- The core of a powered thumb: it holds the thumb's linear drive and carries the hinged tip.
- Datum: the tip's pivot; x toward the tip, z out of the back; mm.
- Tip: its fork, 6.35 wide, turns on a Ø3 pin at the origin.
- Drive: axis at z−10. A Ø12 spigot is clamped between a shoulder at x−20.3 and a Ø14 nut at x−15.3, with a 2 mm key on top. Behind the shoulder its barrel is Ø14.6.
- Two side plates, 6.2 apart, carry this part from behind. Ø2.5 dowels at x−32 and x−45, z0.6, are pressed through all three; the plates start at x−29.
- Cover: held from above by M2 screws at x−13 and x−41. Inside it is about 21 wide, and its round roof comes down to about z3 at y±7.3. A rib under the roof of this sleeve, 5.6 wide, rests on this part: its underside is at z3.7 at x−8 and rises toward the rear by 0.7°.
- Every grip loads the drive's axis with up to 550 N and bends the rear connection with 5.7 N m, for 250,000 grips.
- Sweat may reach it. 1,000 a year.

The drive pulls well below the material that can carry it, so fatigue in the slim rear web decides the design. 7075-T6 has the strength, and milling gives smooth blends where they matter.

The head is 14.6 mm wide, as the drive's barrel, and holds the spigot in a 5 mm wall with a broached keyway. Ahead of it a 6.2 mm lug goes into the tip's fork. Behind it a web of the same width fits between the side plates.

At the first dowel hole the web is about 6.1 mm high with a modulus of 34 mm³ at its lower edges and a section of 23.5 mm². There 5.7 N m gives 170 MPa, and the pull itself, up to 550 N, adds 23 MPa: about 190 MPa in all. Sharp corners would raise that, so the head runs 3.5 mm back over the barrel and blends into the web with 5 mm radii at the sides and 4 mm below, on both flanks of the barrel. Under the web's middle the spot face for the barrel leaves only a 0.5 mm corner, though the head is 14.6 mm wide there. Local peaks are still to be tested.

The dowel holes are drilled and reamed last, through knuckle and both plates together, because two tight pins leave no room for a difference in pitch. Anodising comes before that.

CAD program (CadQuery, mm):

```python
"""Thumb knuckle."""

import math
import cadquery as cq

JOINT_PIN = 3
PRESS = 0.02
RUN = 0.03
DRAFT, LEAD_IN = 0.7, 0.3
SPIGOT_D = 12
HOUSING_SHOULDER, BARREL_D = -22.5, 14.6
KEY_PIN = 2
KEYWAY_TOP = 7.3
CAP_D = 14
CAP_SEAT = HOUSING_SHOULDER + 5
TONGUE_W = 6
THUMB_DRIVE_Z = -10
THUMB_DRIVE_X = 2.2
BLOCK_W, BLOCK_HEAD_TOP, BLOCK_NOSE, BLOCK_LUG_R, BLOCK_TAIL, BLOCK_TAIL_Z = BARREL_D, 2.7, THUMB_DRIVE_X + CAP_SEAT, 3.6, -48, -2.5
BLOCK_WEB = TONGUE_W + 0.2
BLOCK_SADDLE, BLOCK_BLEND, BLOCK_HAUNCH = 3.5, 5, 4  # the head runs back over the drive's barrel and blends into the rear web, which every grip bends
BLOCK_SPOT_D, BLOCK_SPOT_R = 15.8, 0.5  # the spot face's round corner lies outside the barrel's edge
CHEEK_PIN = 2.5
CHEEK_PINS = (-32, -45)
CHEEK_PIN_Z = 0.6
SLEEVE_SCREWS = (-13, -41)


def polar(r, angle):
    return r * math.cos(math.radians(angle)), r * math.sin(math.radians(angle))


def sink(d):
    """The diameter of a reamed hole's lead-in."""
    return round(d + 2 * LEAD_IN, 1)


BLOCK_SHOULDER = THUMB_DRIVE_X + HOUSING_SHOULDER
BLOCK_BACK = BLOCK_SHOULDER - BLOCK_SADDLE
BLOCK_BOTTOM, BLOCK_CHAMFER = THUMB_DRIVE_Z - SPIGOT_D / 2 - 1.1, 4.2
BLOCK_THROAT = THUMB_DRIVE_Z + CAP_D / 2 + 1.7  # the cutter's radius stays clear of the housing nut


def block_top(x):
    """The webs' top leaves the lug and rises toward the rear with the draft of the sleeve's rib."""
    c, s = polar(1, DRAFT)
    return x, (BLOCK_LUG_R - s * x) / c


# where the line from the throat touches the lug
lug_touch = math.degrees(
    math.atan2(BLOCK_THROAT, BLOCK_NOSE) + math.acos(BLOCK_LUG_R / math.hypot(BLOCK_NOSE, BLOCK_THROAT))
)

block = (
    cq.Workplane("XZ")
    .moveTo(BLOCK_NOSE, BLOCK_BOTTOM)
    .lineTo(BLOCK_NOSE, BLOCK_THROAT)
    .lineTo(*polar(BLOCK_LUG_R, lug_touch))
    .threePointArc((BLOCK_LUG_R, 0), polar(BLOCK_LUG_R, 90 - DRAFT))
    .lineTo(*block_top(BLOCK_TAIL))
    .lineTo(BLOCK_TAIL, BLOCK_TAIL_Z)
    .lineTo(BLOCK_SHOULDER - BLOCK_HAUNCH, BLOCK_TAIL_Z)
    .tangentArcPoint((BLOCK_HAUNCH, -BLOCK_HAUNCH))
    .lineTo(BLOCK_SHOULDER, BLOCK_BOTTOM)
    .close()
    .extrude(BLOCK_W / 2, both=True)
)

# the head between two webs
head = (
    cq.Workplane("XY")
    .box(BLOCK_NOSE - BLOCK_BACK, 2 * BLOCK_W, -2 * BLOCK_BOTTOM, centered=(False, True, True))
    .translate((BLOCK_BACK, 0, 0))
)
plan = (
    cq.Workplane("XY")
    .box(-2 * BLOCK_TAIL, BLOCK_WEB, -2 * BLOCK_BOTTOM)
    .union(head)
    .edges(cq.selectors.BoxSelector((BLOCK_BACK - 1, -BLOCK_WEB, -1), (BLOCK_BACK + 1, BLOCK_WEB, 1)))
    .fillet(BLOCK_BLEND)
)
block = block.intersect(plan)

# beside the webs the head stays under the sleeve's round roof
roof = (
    cq.Workplane("XY", origin=(0, 0, BLOCK_HEAD_TOP))
    .rarray(1, BLOCK_WEB + BLOCK_W, 1, 2)
    .rect(-2 * BLOCK_TAIL, BLOCK_W)
    .extrude(BLOCK_LUG_R)
)
block = block.cut(roof).faces("<Z").edges("|X").chamfer(BLOCK_CHAMFER)

spot_face = (
    cq.Workplane("YZ", origin=(BLOCK_SHOULDER, 0, THUMB_DRIVE_Z))
    .circle(BLOCK_SPOT_D / 2)
    .extrude(BLOCK_TAIL)
    .faces(">X")
    .edges()
    .fillet(BLOCK_SPOT_R)
)
block = block.cut(spot_face)

# reamed pin holes, right through the webs
web_side = cq.Workplane("ZX", origin=(0, BLOCK_WEB / 2, 0))
block = (
    block.copyWorkplane(web_side)
    .pushPoints([(0, 0)])
    .cskHole(JOINT_PIN + RUN, sink(JOINT_PIN + RUN), 90)
    .copyWorkplane(web_side)
    .pushPoints([(CHEEK_PIN_Z, x) for x in CHEEK_PINS])
    .cskHole(CHEEK_PIN - PRESS, sink(CHEEK_PIN - PRESS), 90)
)

# the drive's spigot bore
block = (
    block.copyWorkplane(cq.Workplane("ZY", origin=(BLOCK_SHOULDER, 0, THUMB_DRIVE_Z)))
    .pushPoints([(0, 0)])
    .cskHole(SPIGOT_D, sink(SPIGOT_D), 90)
)

# M2 threads for the sleeve's screws
block = (
    block.copyWorkplane(cq.Workplane("XY"))
    .pushPoints([(x, 0, block_top(x)[1]) for x in SLEEVE_SCREWS])
    .hole(2, 7.2)
)

# keyway through the wall that the drive stands in
keyway = (
    cq.Workplane("XY")
    .box(CAP_SEAT - HOUSING_SHOULDER + 4, KEY_PIN + RUN, KEYWAY_TOP, centered=(True, True, False))
    .translate((THUMB_DRIVE_X + (HOUSING_SHOULDER + CAP_SEAT) / 2, 0, THUMB_DRIVE_Z))
)

result = block.cut(keyway)
```
